The 3.18 mm steel floor of our combat robot is too thin where the fixed central shaft stands on it. Please design a stiffener that lies on top of it there. We need one a year.

Datum is the shaft axis, with x forward and angles from x. The shaft has a 36 mm spigot that passes through your part and the floor; its hexagonal shoulder, 42.9 across flats, rests on your part. The spigot has a slot 15 wide, open toward 120° and starting 9 past the centre. A switch sits in that slot, on two M3 screws from below at radius 8 and 15.5. A lock post with an 8.5 spigot stands at radius 36, 100°. Two 10-24 screws come up at x = 33.5, y = ±15.5 and pull up with 250 N each after a hard hit. The spring on the shaft pulls it up with 286 N. A circuit board limits you to radius 46.

The simplest stiffener is a second layer of the floor: laser-cut mild steel, 3.18 thick, welded down. It doubles the steel under the shaft's shoulder and gives both spigots twice the depth to stand square in.

The outside is 87 mm in diameter. That leaves 3.1 mm of steel outside the lock post's hole and 4 mm outside the screw holes, and it stays 2.5 mm inside the radius limit.

The centre is a 36.3 hole with a tongue 14.7 wide left standing in it from the 120° side. The tongue fills the spigot's slot with 0.15 of play each side, so the shaft can go in at one angle only. It also backs the switch, whose two screws pass through 3.4 mm holes. The post's hole is 8.8, and the 10-24 screws get 5.2.

The part in CadQuery (millimetres):

```python
"""Reinforcing ring."""

import math
import cadquery as cq

THIN = 3.18
PLAY = 0.3
RING_D = 87
UNC10_CLEAR = 5.2
M3_CLEAR = 3.4
HEAD_AF = 42.86
SPIGOT_D = 36
SWITCH_W = 14
SWITCH_HOLES = (8, 15.5)
NICHE_W = SWITCH_W + 1
NICHE_BACK = 9
NICHE_CORNER = 4.2
LOCK_R = 36
LOCK_TURN = 100
LOCK_HOLE_D = 8.5
GUSSET_Y = 15.5
GUSSET_SLOTS = ((33.5, THIN, 2.6), (62, 0, 3.4))  # x, height of the foot, and of the nut above it
BAY_TURN = 120


def polar(radius, angle):
    return radius * math.cos(math.radians(angle)), radius * math.sin(math.radians(angle))


def niche(shrunk=0):
    """The switch's niche, open toward +x."""
    return (
        cq.Workplane("XY")
        .box(HEAD_AF, NICHE_W - 2 * shrunk, THIN, centered=(False, True, False))
        .edges("|Z")
        .fillet(NICHE_CORNER - shrunk)
        .translate((shrunk - NICHE_BACK, 0, 0))
    )


def shaft_openings():
    """Alike in ring and baseplate: the seat of the bolt's spigot, with a tongue that clocks it and carries the switch, and the lock post's hole"""
    tongue = niche(PLAY / 2).rotate((0, 0, 0), (0, 0, 1), BAY_TURN)
    return (
        cq.Workplane("XY")
        .circle((SPIGOT_D + PLAY) / 2)
        .extrude(THIN)
        .cut(tongue)
        .union(cq.Workplane("XY").pushPoints([polar(LOCK_R, LOCK_TURN)]).circle((LOCK_HOLE_D + PLAY) / 2).extrude(THIN))
        .union(cq.Workplane("XY").pushPoints(switch_holes).circle(M3_CLEAR / 2).extrude(THIN))
    )


switch_holes = [polar(x, BAY_TURN) for x in SWITCH_HOLES]

openings = shaft_openings()
ring = (
    cq.Workplane("XY")
    .circle(RING_D / 2)
    .pushPoints([(GUSSET_SLOTS[0][0], -GUSSET_Y), (GUSSET_SLOTS[0][0], GUSSET_Y)])
    .circle(UNC10_CLEAR / 2)
    .extrude(THIN)
    .cut(openings)
)

result = ring
```
